The electrics and the post's foot of an indoor putting machine need a cover that players can knock with shoes and clubs. It stands on the turf around a base plate 322 mm deep and 810 mm wide. A post leans through its top, turning on a pin 50 mm above the turf and 56 mm ahead of the plate's rear edge. A fairing moves with the post; it is up to 131 mm wide and curves round the pin at a radius of 317 mm. At the back a fixed steel panel, 813 mm wide at its foot and leaning forward by 3°, carries fan and inlet and offers six M4 screws, put in from behind into nuts glued inside the cover: 386 mm from the centreline at 175 mm above the turf, and 320 and 110 mm out at 296 mm. The cover must come off without moving the post or unplugging anything. Small things should find a place on top. 50 a year.

A shell about 900 mm wide at 50 a year suits vacuum forming: one form, and a 3 mm wall of ABS that survives knocks. The form has about 1.0 m² of surface over a footprint of 0.37 m², so the sheet must start 8 mm thick to end at 3 mm on average. The process asks for the 3° draft on the plinth and rear wall, and for rounded edges and inner corners.

Removal shapes the rest. The post can't be lifted out, so the cover leaves forward. The putter, which the machine holds some 200 mm ahead of it, is taken out first. The cover's back is routed open, 816 mm wide at the foot, which clears the 813 mm panel, and a 134 mm slot runs on up through the top. The slot passes the 131 mm fairing. What remains of the rear wall is a rim round the opening, and the six screws go through it, 11 mm or so from the edge.

The top is a crowned hump, roughly concentric with the pin, so the fairing stands only a little proud of it as the post leans. Two trays, 82 × 170 mm at the floor, are formed beside the slot for small things; their sides slope by 20° to release from the form.

The model, in CadQuery:

```python
"""Base cover. x runs backward, with the base plate's rear edge at 362; y runs across from the centreline; z runs up from the floor, with the turf's top at 40."""

import math
import cadquery as cq

SIDES = (-1, 1)
CLEAR = {3: 3.4, 4: 4.5, 5: 5.5, 6: 6.6, 8: 9, 10: 11}


def sin(angle):
    return math.sin(math.radians(angle))


def cos(angle):
    return math.cos(math.radians(angle))


def tan(angle):
    return math.tan(math.radians(angle))


DECK_TOP = 30
TURF_THICK = 10
TURF_TOP = DECK_TOP + TURF_THICK
PIN_X = 306
PIN_Z = 90
SHELL_WALL, COVER_DRAFT, COVER_BLEND = 3, 3, 4
PLINTH_HALF, PLINTH_FRONT, PLINTH_BOW, PLINTH_REAR, PLINTH_TOP = 452, -38, 2600, 380, 88
PANEL_HALF, PANEL_TOP = 180, 134
HUMP_AXIS_X, HUMP_AXIS_Z, HUMP_R, HUMP_CROWN, HUMP_REAR = 325, 68, 326, 4800, 370
HUMP_HALF, HUMP_SIDE_R, HUMP_SIDE_Z, HUMP_RIDGE, HUMP_EDGE = 438, 900, 10, 18, 14
STEP_HALF, STEP_R, STEP_EDGE = 122, 332, 7
TRAY_X, TRAY_Y, TRAY_SIZE, TRAY_FLOOR, TRAY_DRAFT = 276, 239, (82, 170), 362, 20
GAP_SLANT, GAP_ENDS, GAP_HALF, GAP_FLOOR, GAP_CORNER = 40, (-221, 230), 67, 200, 8  # the opening that the fairing fills
GAP = cq.Plane((PIN_X, 0, PIN_Z), (cos(GAP_SLANT), 0, sin(GAP_SLANT)), (-sin(GAP_SLANT), 0, cos(GAP_SLANT)))
MOUTH_EDGE, MOUTH_X = [(408, 20), (408, 96), (345, 325), (GAP_HALF, 325), (GAP_HALF, 420)], 335  # the back is cut out, so that the cover slides off forward
MOUTH_OUTLINE = MOUTH_EDGE + [(-y, z) for y, z in MOUTH_EDGE[::-1]]
COVER_NUTS = [(side * y, z) for side in SIDES for y, z in ((386, 215), (320, 336), (110, 336))]
REAR_WALL = cq.Plane((HUMP_REAR, 0, PLINTH_TOP), (0, 1, 0), (cos(COVER_DRAFT), 0, sin(COVER_DRAFT)))  # z looks backward, y up
BAND_R = 317
SHEET = 2


def rounded_rect(length, width, r):
    return cq.Sketch().rect(length, width).vertices().fillet(r)


def trim(body, plane):
    """The part of a body that lies on the side that a plane faces."""
    return body.intersect(cq.Workplane(plane).rect(6000, 6000).extrude(6000))


def creases(body):
    """The hollow edges of a body."""
    solid = body.val()
    rims, hollow = [(face, face.Edges()) for face in solid.Faces()], []
    for edge in solid.Edges():
        at = edge.positionAt(0.5)
        ways = [face.normalAt(at) for face, rim in rims if any(edge.isSame(other) for other in rim)]
        if math.degrees(ways[0].getAngle(ways[-1])) > 2 and solid.isInside(at + (ways[0] - ways[-1]).normalized() * 0.5):
            hollow.append(edge)
    return hollow


def rear_plane(x):
    return cq.Plane((x, 0, PLINTH_TOP), normal=(-cos(COVER_DRAFT), 0, -sin(COVER_DRAFT)))


def hump_body(t):
    crown_x = HUMP_CROWN - HUMP_R
    end_x = crown_x - math.sqrt((HUMP_CROWN - t) ** 2 - 500**2)
    hump = (
        cq.Workplane("XY", origin=(HUMP_AXIS_X, 0, HUMP_AXIS_Z))
        .moveTo(0, -500)
        .lineTo(end_x, -500)
        .threePointArc((t - HUMP_R, 0), (end_x, 500))
        .lineTo(0, 500)
        .close()
        .revolve(180, (0, 0, 0), (0, 1, 0))
    )
    rise = math.sqrt((HUMP_SIDE_R - t) ** 2 - (HUMP_SIDE_R - HUMP_HALF) ** 2)
    sides = (
        cq.Workplane("YZ", origin=(-500, 0, HUMP_SIDE_Z))
        .moveTo(0, -rise)
        .threePointArc((HUMP_HALF - t, 0), (0, rise))
        .threePointArc((t - HUMP_HALF, 0), (0, -rise))
        .close()
        .extrude(1000)
    )
    hump = trim(hump.intersect(sides), rear_plane(HUMP_REAR - t))
    hump = hump.edges(">Z").fillet(HUMP_RIDGE - t)
    hump = (
        hump.edges()
        .filter(lambda e: e.Center().z > HUMP_AXIS_Z + 0.1 and abs(e.Center().y) > 300)
        .fillet(HUMP_EDGE - t)
    )
    grow = t * tan(45 - TRAY_DRAFT / 2)
    outline = rounded_rect(TRAY_SIZE[0] + 2 * grow, TRAY_SIZE[1] + 2 * grow, 38 + grow)
    for side in SIDES:
        tray = (
            cq.Workplane("XY", origin=(TRAY_X, side * TRAY_Y, TRAY_FLOOR - t))
            .placeSketch(outline)
            .extrude(50, taper=-TRAY_DRAFT)
        )
        hump = hump.cut(tray)
    rims = [e for face in hump.faces().vals() for rim in face.innerWires() for e in rim.Edges()]
    return hump.newObject(rims).fillet(7 - t)


def step_body(t):
    foot = HUMP_AXIS_Z + 2
    step = (
        cq.Workplane("XZ", origin=(HUMP_AXIS_X, STEP_HALF - t, HUMP_AXIS_Z))
        .circle(STEP_R - t)
        .extrude(2 * (STEP_HALF - t))
    )
    step = trim(step, cq.Plane((HUMP_AXIS_X, 0, foot)))
    step = trim(step, rear_plane(HUMP_REAR - 4 - t))
    step = step.edges(">Z").fillet(30 - t)
    return (
        step.edges()
        .filter(lambda e: e.Center().z > foot + 0.1 and abs(e.Center().y) > 100)
        .fillet(STEP_EDGE - t)
    )


def plinth_body(t, front, top, half, rear, corner, edge):
    foot, lean = TURF_TOP - 2 * t, tan(COVER_DRAFT)
    plinth = cq.Workplane(
        obj=cq.Solid.makeCone(
            PLINTH_BOW - t + (TURF_TOP - foot) * lean,
            PLINTH_BOW - t - (top - t - TURF_TOP) * lean,
            top - t - foot,
            cq.Vector(front + PLINTH_BOW, 0, foot),
        )
    )
    for at, way in (((rear - t, 0), (-1, 0)), ((0, half - t), (0, -1)), ((0, t - half), (0, 1))):
        plinth = trim(plinth, cq.Plane((*at, TURF_TOP), normal=(*way, -lean)))
    plinth = plinth.edges().filter(lambda e: e.BoundingBox().zlen > 10).fillet(corner - t)
    return plinth.faces(">Z").edges().fillet(edge - t)


def base_body(t):
    base = (
        hump_body(t)
        .union(step_body(t))
        .union(plinth_body(t, PLINTH_FRONT, PLINTH_TOP, PLINTH_HALF, PLINTH_REAR, 16, 10))
        .union(plinth_body(t, PLINTH_FRONT - 1.5, PANEL_TOP, PANEL_HALF, 100, 18, 13))
    )
    return base.newObject(creases(base)).fillet(COVER_BLEND + t)


gap = (
    cq.Workplane(GAP)
    .workplane(offset=GAP_FLOOR)
    .center(sum(GAP_ENDS) / 2, 0)
    .placeSketch(rounded_rect(GAP_ENDS[1] - GAP_ENDS[0], 2 * GAP_HALF, GAP_CORNER))
    .extrude(BAND_R)
)
mouth = (
    cq.Workplane("YZ", origin=(MOUTH_X, 0, 0))
    .polyline(MOUTH_OUTLINE)
    .close()
    .extrude(PLINTH_REAR - MOUTH_X + 1)
    .edges("|X")
    .fillet(GAP_CORNER)
)
screws = (
    cq.Workplane(REAR_WALL)
    .workplane(offset=SHEET - 2 * SHELL_WALL)
    .pushPoints([(y, (z - PLINTH_TOP) / cos(COVER_DRAFT)) for y, z in COVER_NUTS])
    .circle(CLEAR[4] / 2)
    .extrude(4 * SHELL_WALL)
)
cover = base_body(0).cut(base_body(SHELL_WALL)).cut(gap).cut(mouth).cut(screws)

result = cover
```
